- Function: one of two equal cheeks of the mast that holds a robot's lidar. The pair is 250 mm wide overall.
- Datum: the floor (z = 0) and the robot's middle (y = 0, rearwards positive).
- Foot: an aluminium plate, its top at z = 478, from y = 560 to 640. The cheek stands on it.
- The mast leaves the body through a roof opening from y = 556 to 664, at about z = 940 in front and 900 behind, where the roof rounds off. The roof in front of it rises to z = 958.
- The lidar's pedestal, 120 mm across, stands at y = 60 on a level top at z = 1,200.
- Sheet skins above and below close the space between the cheeks. A cable coupling 15 mm thick lies inside.
- Load: 200 N forwards at z = 1,250, shared by both cheeks.
- Weather above the roof, dry below.
- 100 a year.

The lidar stands 540 mm ahead of the foot, so the cheek must rise, lean forward and level out. As a flat plate it can have any such outline from one laser cut. I use 5 mm 5052, which welds well and resists weather.

The leg is 70 wide inside the body. Above the roof it slopes up and forwards at 33 degrees to the level, about 40 deep, and ends in a level platform 43 deep that reaches y = -86, well ahead of the pedestal. Large radii at the bends let the skins be rolled to match.

Two slots, 140 x 36, lighten each leg. At the lower one the cheek carries 100 N x 732 mm = 73 N m, or 21 MPa. Bending of the 17 mm strips beside the slot adds 11. The total of 32 MPa is safe even where welding has softened the alloy to about 90.

Two shallow seam lines, 2 wide and 0.5 deep, are routed into both faces, so one part serves left and right.

CAD program (build123d, mm):

```python
"""Mast side."""

import math
from build123d import *

MAST_Z = 1200
MAST_T = 43
MAST_NOSE = -86
MAST_SLOPE = 33
MAST_FRONT = 558
MAST_BACK = 662
MAST_KNEE = 289
MAST_SIDE = 5
MAST_SEAM = (2, 0.5)
MAST_WINDOWS = (570, 730)
SHEET = 3
DECK_Z = 465
FOOT_Y = 640
FOOT_T = 10
SIDES = (1, -1)


def tan(degrees):
    return math.tan(math.radians(degrees))


def outline(*points):
    """A face through corners (x, y) or (x, y, radius)."""
    with BuildSketch() as sketch:
        Polygon(*[p[:2] for p in points], align=None)
        for p in points:
            if len(p) > 2 and p[2]:
                fillet(sketch.vertices().sort_by_distance((*p[:2], 0))[0], p[2])
    face = sketch.face()
    return face if face.normal_at().Z > 0 else -face


def strip(thickness, *points):
    """The section of a bent sheet along its middle line; a bend is (x, y, inside radius)."""
    ways = [(Vector(*b[:2]) - Vector(*a[:2])).normalized() for a, b in zip(points, points[1:])]
    edges = {1: [], -1: []}
    for p, before, after in zip(points, [ways[0], *ways], [*ways, ways[-1]]):
        across = Vector(-(before + after).Y, (before + after).X) / (1 + before.dot(after)) * thickness / 2
        for s in SIDES:
            radius = p[2] + thickness * (s * before.cross(after).Z < 0) if len(p) > 2 else 0
            edges[s].append((p[0] + s * across.X, p[1] + s * across.Y, radius))
    return outline(*edges[1], *edges[-1][::-1])


MAST_UNDER = MAST_Z - MAST_T
MAST_TOP = [(MAST_BACK, MAST_Z - (MAST_BACK - MAST_KNEE) * tan(MAST_SLOPE)), (MAST_KNEE, MAST_Z), (MAST_NOSE, MAST_Z)]
MAST_BELOW = [(MAST_FRONT, MAST_UNDER - (MAST_FRONT - MAST_KNEE + 8) * tan(MAST_SLOPE)), (MAST_KNEE - 8, MAST_UNDER), (MAST_NOSE, MAST_UNDER)]
MAST_RADII, FOOT_TOP = (70, 130, 70, 80), DECK_Z + SHEET + FOOT_T
SEAM_ENDS = [((y0, z0), (y1 + (y1 - y0) / 3, z1 + (z1 - z0) / 3)) for (y0, z0), (y1, z1) in zip(MAST_TOP[:2], MAST_BELOW)]  # from each outer corner through the inner one


def mast_side_face():
    with BuildSketch() as face:
        add(outline((FOOT_Y - 4, FOOT_TOP), (FOOT_Y - 4, 850, 30), (MAST_BACK, 885, 20), (*MAST_TOP[0], MAST_RADII[0]), (*MAST_TOP[1], MAST_RADII[1]), (*MAST_TOP[2], 5), (*MAST_BELOW[2], 3),
                    (*MAST_BELOW[1], MAST_RADII[3]), (*MAST_BELOW[0], MAST_RADII[2]), (MAST_FRONT, 850, 30), (MAST_FRONT + 8, 820, 30), (MAST_FRONT + 8, FOOT_TOP)))
        with Locations(*[((MAST_FRONT + FOOT_Y + 4) / 2, z) for z in MAST_WINDOWS]):
            SlotOverall(140, 36, rotation=90, mode=Mode.SUBTRACT)
    return face.face()


with BuildPart() as side:
    with BuildSketch(Plane.YZ):
        add(mast_side_face())
    extrude(amount=MAST_SIDE / 2, both=True)
    for s in SIDES:
        with BuildSketch(Plane.YZ.offset(s * MAST_SIDE / 2)):
            add([strip(MAST_SEAM[0], *ends) for ends in SEAM_ENDS])
        extrude(amount=MAST_SEAM[1], both=True, mode=Mode.SUBTRACT)

result = side.part
```
